- Trips the inductive limit and home sensors of a linear axis as the carriage passes.
- Datum: midway between two M3 threads, 7 mm apart along the travel, in the underside of the moving nut bracket. That underside is 4 mm above the sensors.
- Sensors: fixed in a row, 10 mm wide, centred 13 mm to one side of the datum. Sensing range 2 mm, steel target. Along the travel, each limit's sensing spot is in line with the datum when the carriage just touches the bumper at that end.
- A limit must trip 10 mm before the carriage meets its bumper, and stay tripped while the bumper gives another 7 mm.
- No load but its own weight, at 500 mm/s.
- Indoor air, some dust and grease.
- 600 a year.

Once a limit has tripped, the carriage can run on by 10 + 7 = 17 mm. The flag is 20 mm long in the direction of travel, so it still covers the sensor when everything has stopped, and the controller never sees the limit clear by itself.

The sensors need steel within 2 mm. A flat 3 mm sheet under the bracket leaves 1 mm, so no bend is needed. It reaches 18 mm to the side, just as far as the sensors' outer edge.

The outline and the two 3.4 mm holes are laser-cut from S355. The corners have a 1.5 mm radius. Tumbling takes off the burrs, and zinc plating keeps rust away.

The model, in build123d:

```python
"""Sensor flag.

x runs along the travel and y toward the sensors' side. z = 0 is the flag's underside; the datum, in the bracket's underside, is at z = 3.
"""

from types import SimpleNamespace as Sizes
from build123d import *

LEAD_IN = 0.5  # chamfer on bores and spigots
CLEARANCE = {3: 3.4, 4: 4.5, 5: 5.5, 6: 6.6}
COUNTERBORE = {3: 6.5, 4: 8, 5: 9.5, 6: 11}
RAIL_15 = Sizes(width=15, height=15, waist=11, pitch=60, screw=4, head=7.5, sink=5.3, top=28, gap=4.3,
                block_width=34, block_length=61.4, steel=39.4, holes=(26, 26), thread=5, grease_z=22.5)
RAIL_15_LOW = Sizes(width=15, height=10, waist=12.6, pitch=40, screw=3, head=6, sink=4.5, top=16, gap=4,
                    block_width=32, block_length=42.1, steel=26.7, holes=(20, 25), thread=4, grease_z=None)
SCREW_16 = Sizes(d=16, lead=10, journal=36, thread=14, end_d=10, end=15, tail=11, nut_d=28, nut_length=57,
                 flange_d=48, flange=10, flats=40, circle=38, bolt=5)  # nut to DIN 69051 form B
SCREW_12 = Sizes(d=12, lead=5, journal=26, thread=8, end_d=6, end=12, tail=8.5, nut_d=24, nut_length=40,
                 flange_d=40, flange=10, flats=30, circle=32, bolt=4)
BEARING_7001 = Sizes(bore=12, d=28, width=8, ring=17)
BEARING_6000 = Sizes(bore=10, d=26, width=8, ring=15)
BEARING_708 = Sizes(bore=8, d=22, width=7, ring=12.5)
BEARING_606 = Sizes(bore=6, d=17, width=6, ring=10.8)
CIRCLIP_10 = Sizes(groove=9.6, slot=1.1, t=1, width=1.8, lug=3.3)  # DIN 471
CIRCLIP_6 = Sizes(groove=5.7, slot=0.8, t=0.7, width=1.3, lug=2.7)
MOTOR_60 = Sizes(side=60, flange=6, pilot=50, spigot=3, circle=70, bolt=5, shaft_d=14, shaft=30, plug=(34.7, 5), plug_out=9)
MOTOR_40 = Sizes(side=40, flange=5, pilot=30, spigot=2.5, circle=46, bolt=4, shaft_d=8, shaft=25, plug=(23.5, 3), plug_out=7)
COVER_T = 2.5
CAP = Sizes(t=4, spigot=2.5, gap=0.5)  # the gap lets the spigot clamp the outer rings
WIDE = Sizes(  # X and Y
    name="", half=60, crown=68.5, crown_half=33, cover_half=49.5, cover_z=61.5,
    ear_in=51, ear_out=63, ear_low=54.5, ear_top=71, carriage=100, ear_pitch=62,
    wall=4, floor=4, trough=30, seat=17, shoulder=45.5, shoulder_z=19,
    rail=RAIL_15, rail_z=17, rail_y=(-38, 38), block_x=31, web_half=55, web_top=59.5,
    screw=SCREW_16, axis=35, nut_x=36, nut_turn=90, nipple_aim=85, bracket=(46, 36, 14, 54), bracket_holes=(4, 16, 28),
    motor=MOTOR_60, flange_x=118, shaft_gap=2, coupling=(30, 31), lock_nut=(22, 8), spacer=8,
    fixed=BEARING_7001, floating=BEARING_6000, circlip=CIRCLIP_10, lip=4, cap=34, cap_pitch=26,
    tower=31, tower_top=60, foot=12, foot_y=40, foot_bolt=5, foot_screw=16, foot_dowel=5, notch=(-23.5, -9.5, 9),
    bumper=20, bumper_d=16, bumper_y=27, bumper_z=53, stop=13, overtravel=10,
    tail=35, sensor_at=(13, 4), flag_x=6, flag_length=20, distributor_at=(158, 38),
    lead_clip=Sizes(at=(6.3, 4), turn=0, span=8.6, high=2.7, low=0.5))
SLIM = Sizes(  # Z
    name="Z ", half=45, crown=67, crown_half=24, cover_half=34.5, cover_z=60.5,
    ear_in=35.5, ear_out=45.5, ear_low=54.5, ear_top=68.5, carriage=76, ear_pitch=56,
    wall=2.5, floor=7, channel=21, seat=12, shoulder=33, shoulder_z=20,
    rail=RAIL_15_LOW, rail_z=6, rail_y=(0,), block_x=21.25, web_half=38, web_top=28, leg_in=30, leg_top=59,
    screw=SCREW_12, axis=44, nut_x=10, nut_turn=0, nipple_aim=60, bracket=(30, 56, 28, 60), bracket_holes=(-5, 18, 44),
    motor=MOTOR_40, flange_x=-10, shaft_gap=1, coupling=(20, 24), lock_nut=(16, 6), spacer=5,
    fixed=BEARING_708, floating=BEARING_606, circlip=CIRCLIP_6, lip=3, cap=28, cap_pitch=21,
    tower=19, tower_top=60, foot=22, foot_y=28, foot_bolt=4, foot_screw=6, foot_dowel=14, notch=(-23.5, -13.5, 6),
    bumper=8, bumper_d=12, bumper_y=32, bumper_z=28, stop=5, overtravel=5,
    tail=16, sensor_at=(-27.5, 12), flag_x=26, flag_length=22, distributor_at=(19, 26),
    lead_clip=Sizes(at=(-21, 12), turn=180, span=3, high=3.2, low=-4.5))
for m in (WIDE, SLIM):  # places along the drive line follow from the units' lengths
    m.joint_x = m.flange_x + m.motor.shaft + m.shaft_gap / 2
    m.screw_x = m.joint_x + m.shaft_gap / 2 + m.screw.end + m.screw.journal
    m.pair_x = m.screw_x - 2 * m.fixed.width
    m.housing_x = m.pair_x - CAP.spigot + CAP.gap
    m.housing = m.screw_x + m.lip - m.housing_x
    m.block_top = m.rail_z + m.rail.top
    m.ear_y = (m.ear_in + m.ear_out) / 2
    m.under_crown = m.crown - COVER_T
    m.lip_bore = m.fixed.d - 5
SHEET = 3
FLAG = Sizes(low=-5, high=18, pitch=7)
DOWN = (0, 0, -1)
HANGING = (Align.CENTER, Align.CENTER, Align.MAX)


def holes(kind, face, points, d, depth, through=True, size=None, wide=0, sink=0):
    """A pattern of holes that open toward face: d across to depth, and wide across to sink."""
    return Sizes(kind=kind, face=face, points=list(points), d=d, depth=depth, through=through, size=size, wide=wide, sink=sink, slot=0)


def clear(size, face, points, depth, sink=0):
    return holes("drill", face, points, CLEARANCE[size], depth, size=size, wide=COUNTERBORE[size], sink=sink)


def cut_holes(table):
    """Cuts every pattern of a hole table into the part being built."""
    for h in vars(table).values():
        with Locations(*[Plane(p, z_dir=h.face) for p in h.points]):
            if h.sink:
                Cylinder(h.wide / 2, h.sink, align=HANGING, mode=Mode.SUBTRACT)
            if h.depth > h.sink:
                Cylinder(h.d / 2, h.depth, align=HANGING, mode=Mode.SUBTRACT)
            if h.kind == "bore":
                Cone(h.d / 2, h.d / 2 + LEAD_IN, LEAD_IN, align=HANGING, mode=Mode.SUBTRACT)
            if h.kind == "countersink":
                Cone(h.d / 2, h.wide / 2, (h.wide - h.d) / 2, align=HANGING, mode=Mode.SUBTRACT)
        if h.slot:
            first, second = map(Vector, h.points)
            with BuildSketch(Plane(second, second - first, h.face)) as slot:
                SlotOverall(h.slot, h.wide)
            extrude(slot.sketch, -h.sink, mode=Mode.SUBTRACT)


def outline(corners, plane=Plane.YZ):
    """A sketch through corners (a, b), or (a, b, radius) where one is rounded."""
    turn = sum(p[0] * q[1] - q[0] * p[1] for p, q in zip(corners, corners[1:] + corners[:1]))
    with BuildSketch(plane) as sketch:
        Polygon(*[c[:2] for c in corners[::1 if turn > 0 else -1]], align=None)
        for c in corners:
            if len(c) == 3:
                fillet(sketch.vertices().sort_by_distance((c[0], c[1], 0))[0], c[2])
    return sketch.sketch


def rectangle(a0, a1, b0, b1, *radius):
    return [(a0, b0, *radius), (a1, b0, *radius), (a1, b1, *radius), (a0, b1, *radius)]


def pair(pitch, middle=0):
    return middle - pitch / 2, middle + pitch / 2


def grid(xs, ys, zs):
    return [(x, y, z) for y in ys for x in xs for z in zs]


FLAG_OUTLINE = rectangle(*pair(WIDE.flag_length), FLAG.low, FLAG.high, 1.5)
FLAG_HOLES = Sizes(screws=clear(3, DOWN, grid(pair(FLAG.pitch), [0], [0]), SHEET))
corners = FLAG_OUTLINE
length = SHEET
table = FLAG_HOLES
plane = Plane.XY

with BuildPart() as part:
    extrude(outline(corners, plane), length)
    cut_holes(table)

result = part.part
```
